A glass-fibre leaf spring, 40 mm wide, rolls along the flat aluminium roof of a prosthetic foot's frame at every step. Design what lies between them, so that neither frets the other.

Take the first point of contact as datum. The roof runs from 8 mm ahead of it to 79 mm behind. It is 42.2 mm wide between side walls, with 3 mm fillets in the corners. As the load grows, the contact moves back, and it must stop at 64 mm, because that sets the spring's lever. There the spring presses with up to 7.7 kN, and behind that point it bends up toward the roof. The roof's height can be set to suit anything up to 3 mm thick. Expect damp and grit, and two million steps. We need 300 a year.

The strip is a sacrificial face: softer than the spring's glass and the frame's metal, but firm enough to keep the lever where it belongs. PET sheet, 1.5 mm thick, does this and takes up little water. It is cut flat and glued to the roof.

It is 36 mm wide, which clears both 3 mm fillets with 0.1 mm to spare a side, and 85 mm long, from 7 mm ahead of the datum to 78 mm behind.

The rear end matters most. With a square end the spring would bend over an edge under its highest load. So from 64 mm on, the face is milled to a 120 mm radius and falls away by 0.8 mm, leaving about 0.7 mm at the end. I expect about 13 MPa on the face; wear is to be tested.

CAD program (CadQuery, mm):

```python
"""Wear strip. The roof's face toward the leaf spring. It bears 13 MPa at most, and curves away behind, so that the leaf meets no edge.

Drawn upside down: z = 0 is the side glued to the roof. x runs back from the first point of contact.
"""

import math
import cadquery as cq

FORK_PLAY = 0.2
FLOOR_R = 3
BUSH_WALL = 1
SHIN_W = 40
STRIP_T = 1.5
STRIP_SPAN = (-7, 78)
STRIP_EXIT = 64
STRIP_EXIT_R = 120
KEEL_GAP = SHIN_W + 2 * BUSH_WALL + FORK_PLAY
STRIP_W = KEEL_GAP - 2 * FLOOR_R - FORK_PLAY

front, back = STRIP_SPAN
end = (back, STRIP_T - STRIP_EXIT_R + math.sqrt(STRIP_EXIT_R ** 2 - (back - STRIP_EXIT) ** 2))
strip = (
    cq.Workplane("XZ")
    .moveTo(back, 0)
    .lineTo(front, 0)
    .lineTo(front, STRIP_T)
    .lineTo(STRIP_EXIT, STRIP_T)
    .tangentArcPoint(end, relative=False)
    .close()
    .extrude(STRIP_W / 2, both=True)
)

result = strip
```
